Two M8 panel plugs need a firm seat at the mouth of a cable slot, because customers pull on their cables.

Datum: the slot's floor and centre line, with distances measured outward from the changer's axis. The slot is 19 mm wide and 42 mm high. The floor has two M3 threads, at 60 and 68 mm, both 4.8 mm to the left of the centre line as you look outward; the screws are 8 mm long and go in from above.

The plugs point outward, 3 mm to the right of the centre line, one 7.5 mm and one 21 mm above the floor. Each has an M8x1 thread, a 10 mm shoulder that bears on the inner side of the panel, 74 mm out, and a nut 10 mm across flats outside. Leads come from inside, where switches end at 36.5 mm. The floor is flat only as far in as 55 mm; there the edge of the sensor plate stands 4 mm above it. Coolant mist. 600 a year, with no money for a bending or stamping tool.

An L does the job: a foot under the screws and an upright panel for the plugs. Aluminium angle already has that shape, so the holder is a slice sawn from 6061-T6 angle, drilled in a jig, tumbled and anodised. It needs no forming tool.

The slice is 17 mm wide, which leaves 1 mm on either side in the slot. The foot is 20 mm long and reaches in to 56 mm, past both screws and 1 mm short of the sensor plate, so it can't grow longer. Foot and panel are both 2 mm thick, so 6 mm of each M3 screw is left for the thread below.

The panel is 30 mm high and has two 8.2 mm holes, which clear the plugs' threads while the 10 mm shoulders bear on the metal round them. One edge of the panel leans in by 15°; beside the upper hole it still leaves about 1.6 mm of metal.

The model, in FreeCAD:

```python
"""Plug holder. A slice of angle, with its origin under the corner; the foot points inward, along -x."""

import FreeCAD as App
import Part
from FreeCAD import Vector
import math

M3 = (3, 0.5)
M6 = (6, 1)
M10 = (10, 1.5)
M8_FINE = (8, 1)
CLEAR = {M3: 3.4, M6: 6.6, M8_FINE: 8.2, M10: 11}
HOLDER_AT, HOLDER_FOOT, HOLDER_H, HOLDER_WALL, HOLDER_W, HOLDER_BEVEL = 76, 20, 30, 2, 17, 15
HOLDER_SCREW_X = (60, 68)
HOLDER_SCREW_Y = 4.8
PLUG_Y, PLUG_Z = -3, (7.5, 21)


def slope(angle):
    return math.tan(math.radians(angle))


profile = Part.makePolygon([
    Vector(0, -HOLDER_W / 2, 0),
    Vector(0, HOLDER_W / 2, 0),
    Vector(0, HOLDER_W / 2 - HOLDER_H * slope(HOLDER_BEVEL), HOLDER_H),
    Vector(0, -HOLDER_W / 2, HOLDER_H),
    Vector(0, -HOLDER_W / 2, 0),
])
holder = Part.Face(profile).extrude(Vector(-HOLDER_FOOT, 0, 0))
holder = holder.cut(Part.makeBox(HOLDER_FOOT, 2 * HOLDER_W, HOLDER_H,
                                 Vector(-HOLDER_WALL - HOLDER_FOOT, -HOLDER_W, HOLDER_WALL)))

holes = [Part.makeCylinder(CLEAR[M8_FINE] / 2, HOLDER_WALL, Vector(0, PLUG_Y, z), Vector(-1, 0, 0))
         for z in PLUG_Z]
holes += [Part.makeCylinder(CLEAR[M3] / 2, HOLDER_WALL, Vector(x - HOLDER_AT, HOLDER_SCREW_Y, 0))
          for x in HOLDER_SCREW_X]
holder = holder.cut(holes)

result = holder.removeSplitter()
Part.show(result)
```
